- The sheet cover of a laboratory shaker needs support and screw threads along its front edge. This part provides them from the housing's front wall.
- Datum: inner face of that wall, 1.7 mm below the cover's underside, at mid-width. x runs along the wall. Going down, the wall leans inward by 0.75°.
- Cover: two M4 screws at x = ±76 mm, 10.5 mm behind the wall. A 2 mm gasket, bonded to the cover and squeezed to 1.7 mm, lies between cover and rail, with an 8.6 mm hole round each screw.
- Wall: two M3 screws come through it at x = ±60 mm, 15.8 mm down.
- A display board stands 6 mm behind the wall; its top edge is 23.7 mm down.
- Load: a hand pressing on the cover with 40 N.
- Condensation, 4 to 40 °C.
- 2,000 a year.

One leg against the wall and one under the cover make an angle, laser-cut from S235 sheet and bent once. The two M4 holes are drilled and tapped after bending: their edges lie within 1 mm of the bend, which would pull them out of round. Zinc plating protects it from condensation.

The sheet is 4 mm thick for the sake of the threads, which are tapped straight into it: M4 gets 4 / 0.7 = 5.7 turns and M3 gets 8. So the rail needs no loose nuts. Strength does not decide it, since 40 N at the edge gives 40 x 20 / (170 x 4² / 6) = 1.8 MPa.

The upper leg is 20 mm deep and leaves 9.5 mm beyond the centres of the cover's screws. The lower leg is 23 mm high, which ends it 0.7 mm above the display board. The legs meet at 89.25°, not 90°, so that the lower one lies flat on the leaning wall while the upper one stays level.

At 170 mm long, the rail runs 9 mm past the outer screws.

The gasket alone can't keep its 1.7 mm here: its holes leave a gap of that height round the cover's screws, and tightening them would bend the cover into it. So the cover's designer is asked for a zinc-plated steel ring for each screw, 4.5 mm in the bore, 8 mm outside and 1.7 mm thick, glued under the cover in the gasket's hole. A pin through cover and ring centres it while the glue sets, so that the screw passes freely. The rail's bend begins under the ring's front edge, but nearly four fifths of the ring's face rests on the flat.

CAD program (CadQuery, mm):

```python
"""Cover rail. Carries the cover's front edge over the display board."""

from math import radians, tan
import cadquery as cq

DRAFT = 0.75
TOP_Z = 172
WALL = 4.5
HOUSING_L = 356
HOUSING_Y = 26
SHEET = 2
FRONT_SCREWS = [(76 * a, HOUSING_Y - 163) for a in (-1, 1)]
GASKET_SET = 1.7  # needs a steel ring round each front screw, asked of the cover's designer
PANEL_Z = 120.5
RECESS = 1.4
RAIL_SCREWS, RAIL_L, RAIL_LEG, RAIL_TOP, RAIL_T = [(-60, 32), (60, 32)], 170, 23, 20, 4
LEAN = tan(radians(DRAFT))


def wall(y, top, z, side):
    """The outer face of a drafted wall that passes through y at height top; side -1 is the front, 1 the rear."""
    return cq.Plane((0, y - side * LEAN * (top - z), z), xDir=(-side, 0, 0), normal=(0, side, -LEAN))


PANEL = wall(HOUSING_Y - HOUSING_L / 2 + RECESS, TOP_Z, PANEL_Z, -1)  # floor of the recess
INSIDE = cq.Workplane(PANEL).workplane(offset=RECESS - WALL)
RIB_Z = TOP_Z - SHEET - GASKET_SET
RAIL = cq.Vector(0, HOUSING_Y - HOUSING_L / 2 + WALL + LEAN * (TOP_Z - RIB_Z), RIB_Z)

lean = LEAN * RAIL_LEG
inner = (RAIL_T * (1 + LEAN), -RAIL_T)
rail = (
    cq.Workplane("YZ")
    .polyline([(0, 0), (lean, -RAIL_LEG), (lean + RAIL_T, -RAIL_LEG), inner,
               (RAIL_TOP, -RAIL_T), (RAIL_TOP, 0)])
    .close()
    .extrude(RAIL_L / 2, both=True)
)
rail = rail.edges("|X").edges(cq.selectors.NearestToPointSelector((0, 0, 0))).fillet(2 * RAIL_T)
rail = rail.edges("|X").edges(cq.selectors.NearestToPointSelector((0, *inner))).fillet(RAIL_T)

front_holes = (
    cq.Workplane("XY", origin=(0, 0, TOP_Z))
    .pushPoints(FRONT_SCREWS)
    .circle(2)
    .extrude(-2 * RAIL_T)
    .translate(-RAIL)
)
rail_holes = (
    INSIDE.pushPoints(RAIL_SCREWS)
    .circle(1.5)
    .extrude(2 * RAIL_T, both=True)
    .translate(-RAIL)
)

result = rail.cut(front_holes).cut(rail_holes)
```
